A tall curved robot door turns about an upright axis and is carried only at its foot. Its top needs a guide so that it doesn't lean.

Radii are from the door's axis, heights from the floor.
- The door is PC-ABS; its top lip ends in a 3 mm high edge at radius 112 mm, from 888 to 891 mm, over 106 degrees
- Below the lip stand four pairs of plastic rollers, 55 degrees apart, from 872 to 884 mm high
- The gap in each pair is 3.6 mm, centred on radius 110.35 mm
- The door turns 102 degrees, and must be held at every angle
- Push on the guide: up to 55 N, radially
- It must enter the rollers from above
- 1,000 a year, indoors

The guide has to reach from the lip's edge down into a 3.6 mm gap. A plain strip 3 mm thick does that and leaves 0.3 mm to each roller. It is 12 mm high, from 878.8 to 890.8 mm, so the rollers touch it over 5 mm.

It runs the full 106 degrees. With rollers every 55 degrees, at least one pair then holds it at any angle, and nearly always two.

At 1,000 a year a mould isn't worth while for a strip of one section. I laser-cut it from ABS sheet and bend it hot over a form to 111.85 mm outside radius, which leaves 0.15 mm for the joint. ABS can be solvent-welded to the PC-ABS lip.

The joint is only 3 mm high, and the push acts about 8 mm below it: 55 x 8 = 440 N mm. If just 30 mm of length shares that, the stress is about 10 MPa. It is the part's weak point, and is to be tested.

The part in CadQuery (millimetres):

```python
"""Door rail. A strip, bent hot and solvent-welded to the door's lip. The rollers hold it from both sides, so they set the door's lean, and the bends of the sheet-metal carrier at its foot don't."""

import cadquery as cq

WALL = 3
BOND = 0.15  # glue line
DOOR_LIP_R = 112
DOOR_HALF = 53
RAIL_R, RAIL_Z, RAIL_H = DOOR_LIP_R - BOND, 878.8, 12  # hangs from the door's lip, between pairs of rollers
outline = [(RAIL_R - WALL, RAIL_Z), (RAIL_R, RAIL_Z), (RAIL_R, RAIL_Z + RAIL_H), (RAIL_R - WALL, RAIL_Z + RAIL_H)]
half = DOOR_HALF

strip = (
    cq.Workplane("XZ")
    .polyline(outline)
    .close()
    .revolve(2 * half, (0, 0, 0), (0, 1, 0))
    .rotate((0, 0, 0), (0, 0, 1), -90 - half)
)

result = strip
```
